Where a hand would be, this toy robot's right forearm ends in a cannon. We need the front half of its housing; the back half meets it on the plane through the forearm's axis. Distances run from the elbow end. The upper arm enters there with a tang 12.6 mm across and 10.6 mm over flats, turned by 9 degrees, 9.5 mm long, with a collar 15.4 mm across at 2 to 3.9 mm. A barrel cluster has a disc 25.2 mm across and 22.6 mm over flats, from 51 to 52.6 mm, and must neither turn nor come out; in front of it the barrels fill a circle 20.2 mm across. A trim ring of 30.4 mm bore slides on from the front to lie between 43 and 52.3 mm. A six-sided sight, 7.4 mm wide, sits on top from 32.9 to 46.2 mm. A child may pull the muzzle sideways with 90 N. Output is 200,000 a year.

The upper arm and the barrels each have a flange or collar, so two shells can close round them and the joint needs only two screws, at 15.5 and 33 mm. This half is ABS with walls of about 1.5 mm and carries the screws' bosses.

At the elbow the tang sits in a flatted hole in the end wall and again in a rib at 7.2 to 9.4 mm. The rib is the weak spot: 90 N at the muzzle, 59 mm beyond the end wall, presses on it with 90 × 59 / 7.3 = 730 N. On 2.2 × 10.6 mm that is 31 MPa, and ABS yields at about 40 MPa. A rib of 1.1 mm, from 7.2 to 8.3 mm, would be too weak: it would bear 790 N at 67 MPa. Each half holds only half of the tang, so the back half's designer is asked for the same rib, 2.2 mm thick from 7.2 to 9.4 mm. The 31 MPa leaves little in hand, so the joint still needs a test, and as the rib is thicker than the 1.5 mm wall, a visible sink mark must be expected outside.

In front, a groove with 0.1 mm play takes the barrels' disc, and its flats stop it turning. The muzzle is 28.2 mm across, so the ring passes over it to a seat 30.2 mm across.

A raised shield on top has a sloping face with a pocket 1.2 mm deep for the sight. The pocket starts 0.5 mm nearer the elbow than the sight, to leave room for the mark of the sight's gate. The shield also runs on into the ring's seat, where a notch in the ring can key on it.

The part in build123d (millimetres):

```python
"""Right forearm front. z runs along the arm from the elbow end; the top faces -y, and the halves meet at y = 0."""

import math
from build123d import *

WALL, RIB, DRAFT = 1.5, 1.2, 1.0
CORE_DRAFT = 0.6
PLAY = 0.1
SCREW_D = 2.3
PILOT_UNDER, CLEAR_D, BOSS_D, WELL_D = 0.4, 2.7, 4.6, 5.0  # a pilot is so much under its screw
SPIGOT = 1.2  # each boss enters the other half's well by this much, and locates it
ARM_ROLL = 9
TANG = (6.3, 5.3)  # radius, flats
FOREARM = [(12.2, 1.6), (15.7, 6.5), (18.4, 16.6), (19.5, 28.6), (18.9, 36.6), (17.4, 42.6)]  # radius, along the arm
FOREARM_SCREWS, PAD_AT, PAD_D, PAD_R = (15.5, 33), 23.7, 12.5, 20.6
BAND, MUZZLE_R, MUZZLE_END = (42.9, 53.2, 15.1), 14.1, 60.2  # the trim ring's seat: from, to, radius
BARREL_DISC = (12.6, 11.3, 51, 52.6)
SHIELD = [(2.4, 49), (5.4, 41.5), (5.2, 30.5), (3, 27.5)]  # x, along the arm
STRAP = [(2.5, 4), (2.5, 10.5)]  # the armour's first step, at the elbow
GEM = [(1.6, 46.2), (3.7, 41), (3.6, 32.4)]
CUFF, WRIST = (18.2, 41.8, 47.9), (15, 14)  # only for a forearm with a hand, not this one; cuff: radius, from, to; wrist: radius, flats
FRONT = Plane.XZ


def tan(angle):
    return math.tan(math.radians(angle))


def rect(x0, x1, y0, y1):
    return [(x0, y0), (x1, y0), (x1, y1), (x0, y1)]


def both(points):
    """An outline from its right half."""
    return [*points, *[(-x, y) for x, y in reversed(points) if x]]


def mirrored(*solids):
    """Left and right."""
    return [*solids, *(solid.mirror(Plane.YZ) for solid in solids)]


def inset(points, by):
    """The outline with every side moved inward."""
    following = [*points[1:], points[0]]
    turn = math.copysign(1, sum(a[0] * b[1] - a[1] * b[0] for a, b in zip(points, following)))
    moved = []
    for a, p, b in zip([points[-1], *points], points, following):
        u, v = (Vector(p) - Vector(a)).normalized(), (Vector(b) - Vector(p)).normalized()
        way = Vector(-u.Y - v.Y, u.X + v.X) * (turn * by / (1 + u.dot(v)))
        moved.append((p[0] + way.X, p[1] + way.Y))
    return moved


def outline(points, height, radius=0):
    wire = Wire.make_polygon([(x, y, height) for x, y in points])
    return wire.fillet_2d(radius, wire.vertices()) if radius else wire


def pad(points, start, end, taper=CORE_DRAFT, plane=Plane.XY, radius=0):
    """An outline drawn from start to end along the plane's normal; it narrows on the way by the taper."""
    if not taper:
        return Solid.extrude(plane * Face(outline(points, start, radius)), plane.z_dir * (end - start))
    lean = abs(end - start) * tan(taper)
    far = outline(inset(points, lean), end, radius and max(radius - lean, 0.3))
    return Solid.make_loft([plane * outline(points, start, radius), plane * far], ruled=True)


def turned(profile, at=(0, 0), plane=Plane.XY):
    """A profile of (radius, height) revolved about the plane's normal; a list within it is a smooth curve."""
    x, y = tuple(at)[:2]

    def spot(point):
        return plane.from_local_coords((x + point[0], y, point[1]))

    runs = [[spot(p) for p in run] if isinstance(run, list) else [spot(run)] for run in profile]
    edges = [Edge.make_spline(run) for run in runs if len(run) > 1]
    edges += [Edge.make_line(a[-1], b[0]) for a, b in zip(runs, [*runs[1:], runs[0]])]
    return Solid.revolve(Face(Wire(edges)), 360, Axis(spot((0, 0)), plane.z_dir))


def peg(d, start, end, at=(0, 0), taper=CORE_DRAFT, plane=Plane.XY):
    """A round peg, or the pin for a hole, d across at its start."""
    return turned([(0, start), (d / 2, start), (d / 2 - abs(end - start) * tan(taper), end), (0, end)], at, plane)


def flatted(radius, flats, start, end, turn=0):
    """A round shank with two flats, which carry torque."""
    return (peg(2 * radius, start, end, taper=0) & pad(rect(-30, 30, -flats, flats), -50, 99, 0)).rotate(Axis.Z, turn)


def beyond(solid, plane):
    return solid.split(plane, Keep.TOP)


def boss(at, meet, root, plane=Plane.XY):
    return peg(BOSS_D, meet, root, at, -CORE_DRAFT, plane)


def pilot(at, meet, end, plane=Plane.XY, d=SCREW_D):
    """The hole in which a screw forms its own thread, with a lead-in."""
    way, r = math.copysign(1, end - meet), (d - PILOT_UNDER) / 2
    return turned([(0, meet), (d / 2 + 0.1, meet), (r, meet + 0.35 * way), (r - abs(end - meet) * tan(0.55), end), (0, end)], at, plane)


def well(at, meet, root, plane=Plane.XY):
    """The tube that sinks a screw's head from the outer skin at root to the boss at meet, and the hole in it."""
    way, r = math.copysign(1, meet - root), WELL_D / 2
    seat, mouth = meet - way * WALL, r + abs(meet - root) * tan(CORE_DRAFT)
    bore = [(0, root), (mouth, root), (r, seat), (CLEAR_D / 2, seat), (CLEAR_D / 2, meet), (BOSS_D / 2 + PLAY, meet), (r + 0.1, meet + way * SPIGOT), (0, meet + way * SPIGOT)]
    return peg(WELL_D + 2 * RIB - 0.2, meet + way * SPIGOT, root, at, -CORE_DRAFT, plane), turned(bore, at, plane)


def half_shell(skin, room, ribs=(), bosses=(), wells=(), plane=FRONT):
    """One half of a screwed housing, on the plane's normal side. bosses: (place, depth of the pilot); wells: places."""
    tubes = [well(at, SPIGOT, 30, plane) for at in wells]
    inside = [*ribs, *(boss(at, -SPIGOT, 30, plane) for at, _ in bosses), *(outer for outer, _ in tubes)]
    with BuildPart() as shell:
        add(skin)
        add(room.cut(*inside) if inside else room, mode=Mode.SUBTRACT)
        for at, depth in bosses:
            add(boss(at, -SPIGOT, 0.5, plane))
            add(pilot(at, -SPIGOT, depth, plane), mode=Mode.SUBTRACT)
        for _, bore in tubes:
            add(bore, mode=Mode.SUBTRACT)
    return shell.part


def forearm_body(wall, end):
    """The gauntlet; end closes its profile toward the wrist."""
    curve = [(r - wall * 1.05, z + wall * 0.5 * (k < 2)) for k, (r, z) in enumerate(FOREARM)]
    if wall:
        return turned([(0, wall + 0.2), curve[:-1] + end[:1], *end[1:]])
    return turned([(0, -0.2), (11, 0.2), (11.6, 0.7), (11.7, 1.5), curve, *end])


def tang_seat(turn):
    return flatted(TANG[0] + PLAY, TANG[1] + PLAY, -1, 2.5, turn)


def cannon_mouth():
    radius, flats, start, end = BARREL_DISC
    return turned([(0, start - 2.5), (radius - 1.4, start - 2.5), (radius - 1.4, end + 1.3), (MUZZLE_R - 1.6, end + 1.6), (MUZZLE_R - 1.5, MUZZLE_END + 1), (0, MUZZLE_END + 1)])


def wrist_seat():
    return flatted(WRIST[0] + PLAY, WRIST[1] + PLAY, CUFF[1] - 2.2, CUFF[1] + 2)


def shield_slope(lift=0.0):
    """What lies under the sloping face of the cannon's shield."""
    return pad([(0, 20), (-20.9 - lift, 20), (-20.9 - lift, 31), (-17 - lift, 49.5), (0, 49.5)], -10, 10, 0, Plane.YZ)


cannon = True
front = True

start, end, seat = BAND
turn = -ARM_ROLL if front else ARM_ROLL
if cannon:
    disc = BARREL_DISC
    skin = forearm_body(0, [(seat, start), (seat - 0.1, end), (MUZZLE_R + 0.1, end + 0.15), (MUZZLE_R, MUZZLE_END - 0.8), (MUZZLE_R - 0.7, MUZZLE_END), (0, MUZZLE_END + 0.8)])
    room = forearm_body(WALL, [(16.2, start - 1.8), (seat - WALL, start - 1.4), (seat - WALL, disc[2] - 1.6), (0, disc[2] - 0.6)])
else:
    skin = beyond(forearm_body(0, [(0, 44)]), Plane((0, 0, CUFF[1] - PLAY), z_dir=(0, tan(DRAFT), -1)))
    room = forearm_body(WALL, [(16.7, CUFF[1] - 1.75), (0, CUFF[1] - 0.6)])
# round pads and studs on the seam, one of each a side
pads = mirrored(turned([(0, 15), (PAD_D / 2 + 0.3, 15), (PAD_D / 2, PAD_R - 0.8), (PAD_D / 2 - 0.6, PAD_R - 0.3), (0, PAD_R)], (0, PAD_AT), Plane.YZ), Solid.make_sphere(1.7).translate((12.6, 0, 3)))
skin = beyond(skin.fuse(*pads), FRONT)
if cannon and front:
    armour = turned([(0, 8), [(r + 0.8, z) for r, z in FOREARM[1:-1]], (0, 36.6)])
    skin = skin.fuse(armour & pad(both([(4.6, 29), (4.2, 16), (3, 14.6), (3, 9.6)]), 10, 25, 3, FRONT))
    strap = turned([(0, 1), [(r + 0.45, z) for r, z in FOREARM[:-2]], (0, 28.6)])
    skin = skin.fuse(strap & pad(both(STRAP), 10, 25, 3, FRONT))
    skin = skin.fuse(pad(both(SHIELD), 13.8, 25, DRAFT, FRONT) & shield_slope())
    skin = skin.cut(*(peg(3.4, 18.1, 22, (x, 24), -10, FRONT) for x in (-4.9, 4.9)))
# the tang's second seat, thick enough for a sideways pull at the muzzle
rib = pad(rect(-20, 20, 7.2, 9.4), 0, 20, -0.5, FRONT).cut(flatted(TANG[0] + PLAY, TANG[1] + PLAY, 0, 12, turn))
screws = [(0, z) for z in FOREARM_SCREWS]
with BuildPart() as forearm:
    add(half_shell(skin, room, [rib], **(dict(bosses=[(at, 15.5) for at in screws]) if front else dict(wells=screws))))
    add(tang_seat(turn), mode=Mode.SUBTRACT)
    if cannon:
        add([cannon_mouth(), flatted(disc[0] + PLAY, disc[1] + PLAY, disc[2] - 0.05, disc[3] + 0.05)], mode=Mode.SUBTRACT)
        if front:
            add(pad(both(GEM), 25, 15.6, 0, FRONT).cut(shield_slope(-1.2)), mode=Mode.SUBTRACT)
    else:
        add(wrist_seat(), mode=Mode.SUBTRACT)

result = forearm.part
```
